The oil damper of a prosthetic knee hangs between the side walls of the shin and rocks through up to 15° as the knee bends. One of these holds it on each side. Distances run outward from the leg's mid-plane.

- Damper: lined bush of 8 mm bore, from 9 to 16.5 mm, its flange outermost.
- Shin wall: 13 mm bore from 17.5 to 24.7 mm, then a step, and an M16 × 1 thread from 26.3 to 29.7 mm.
- The outer end may not stand out beyond 29.7 mm. A cap with a 5.04 mm stem, 8.5 mm long, presses into it.
- Load: 3.2 kN across the axis, half of the damper's greatest force.
- Goes in from outside with the damper in place, and out again with a hand tool.
- Sweat and rain.
- 800 a year.

Threads centre poorly, so the load goes through a ground pilot of 12.99 mm in the wall's 13 mm bore. The threaded head only draws the piece onto the step.

The journal is 7.96 mm in the 8 mm bush. Its shoulder stands 0.1 mm off the bush's flange, so the damper turns freely without wandering sideways. The load sits about 4.2 mm from the journal's root: 3.2 kN × 4.2 mm over 49.5 mm³ is 272 MPa. The journal also has to wear well and not rust, hence 420 stainless, turned, hardened and ground.

Two corners are relieved. With a plain shoulder the lever would be 3.7 mm and the stress 240 MPa, but there is room for hardly any radius beside the bush, and even 0.1 mm would raise that stress more than threefold, at a spot that is loaded at every step. So the shoulder is sunk 0.5 mm deep round the journal, out to 10 mm diameter, with a 0.5 mm radius at the journal's root that starts 0.1 mm clear of the bush. The 272 MPa is about doubled at the radius, which hardened 420 bears. The pilot has a groove 1 mm wide and 0.3 mm deep right under the head, or the corner left by the grinding wheel would keep the head off the step. This leaves the pilot 6.2 mm of the wall's 7.2 mm bore to bear on.

The head is 5 mm high and ends flush at 29.7 mm. Its first 1.6 mm is turned down below the thread, so it reaches the step cleanly. A 5 mm hex socket, 4.5 mm deep, takes the key. The 5 mm hole below it goes on to 10 mm and gives the cap's stem a round seat.

The model, in CadQuery:

```python
"""Trunnion. z = 0 is the step in the shin wall, 24.7 mm from the leg's mid-plane; z runs outward."""

import math

import cadquery as cq

EDGE = 0.4  # usual lead-in and edge break
RUN = 0.04
SHAFT_PLAY = 0.01
KEY_PLAY = 0.04  # of a hex key, a side
PIN_D = 8
BUSH_FLANGE = 1
BUSH_L = 6.5
RECESS_FLOOR = 29.7
TRUNNION_D = 13
TRUNNION_Y = 24.7
TRUNNION_HEAD_D = 16
TRUNNION_HEAD_H = RECESS_FLOOR - TRUNNION_Y
TRUNNION_PLAIN = 1.6
TRUNNION_KEY = 5
TRUNNION_SOCKET = 4.5
TRUNNION_PILOT = 10
TRUNNION_SINK = 0.5  # of the shoulder round the journal, and the radius at the journal's root
TRUNNION_SINK_D = 10
TRUNNION_GROOVE = 0.3  # depth, under the head, where the grinding wheel runs out
TRUNNION_GROOVE_W = 1
CYL_HALF = 15.5
JOURNAL_R, TRUNNION_SHOULDER = (PIN_D - RUN) / 2, CYL_HALF + BUSH_FLANGE + 0.1 - TRUNNION_Y
TRUNNION_TIP, PILOT_R, TRUNNION_ROOT = CYL_HALF - BUSH_L + 0.3 - TRUNNION_Y, (TRUNNION_D - SHAFT_PLAY) / 2, TRUNNION_HEAD_D / 2 - 0.7

socket = (
    cq.Workplane("XY", origin=(0, 0, TRUNNION_HEAD_H))
    .polygon(6, (TRUNNION_KEY + 2 * KEY_PLAY) / math.cos(math.pi / 6))
    .extrude(-TRUNNION_SOCKET)
)

pilot = (
    cq.Workplane("XY", origin=(0, 0, TRUNNION_HEAD_H))
    .circle(TRUNNION_KEY / 2)
    .extrude(-TRUNNION_PILOT)
)

trunnion = (
    cq.Workplane("XZ")
    .moveTo(0, TRUNNION_TIP)
    .lineTo(JOURNAL_R - EDGE, TRUNNION_TIP)
    .lineTo(JOURNAL_R, TRUNNION_TIP + EDGE)
    .lineTo(JOURNAL_R, TRUNNION_SHOULDER)
    .radiusArc((JOURNAL_R + TRUNNION_SINK, TRUNNION_SHOULDER + TRUNNION_SINK), TRUNNION_SINK)
    .lineTo(TRUNNION_SINK_D / 2, TRUNNION_SHOULDER + TRUNNION_SINK)
    .lineTo(TRUNNION_SINK_D / 2, TRUNNION_SHOULDER)
    .lineTo(PILOT_R - EDGE, TRUNNION_SHOULDER)
    .lineTo(PILOT_R, TRUNNION_SHOULDER + EDGE)
    .lineTo(PILOT_R, -TRUNNION_GROOVE_W)
    .lineTo(PILOT_R - TRUNNION_GROOVE, TRUNNION_GROOVE - TRUNNION_GROOVE_W)
    .lineTo(PILOT_R - TRUNNION_GROOVE, -TRUNNION_GROOVE)
    .radiusArc((PILOT_R, 0), TRUNNION_GROOVE)
    .lineTo(TRUNNION_ROOT, 0)
    .lineTo(TRUNNION_ROOT, TRUNNION_PLAIN)
    .lineTo(TRUNNION_HEAD_D / 2, TRUNNION_PLAIN + 0.7)
    .lineTo(TRUNNION_HEAD_D / 2, TRUNNION_HEAD_H)
    .lineTo(0, TRUNNION_HEAD_H)
    .close()
    .revolve(360, (0, 0), (0, 1))
    .cut(socket)
    .cut(pilot)
)

result = trunnion
```
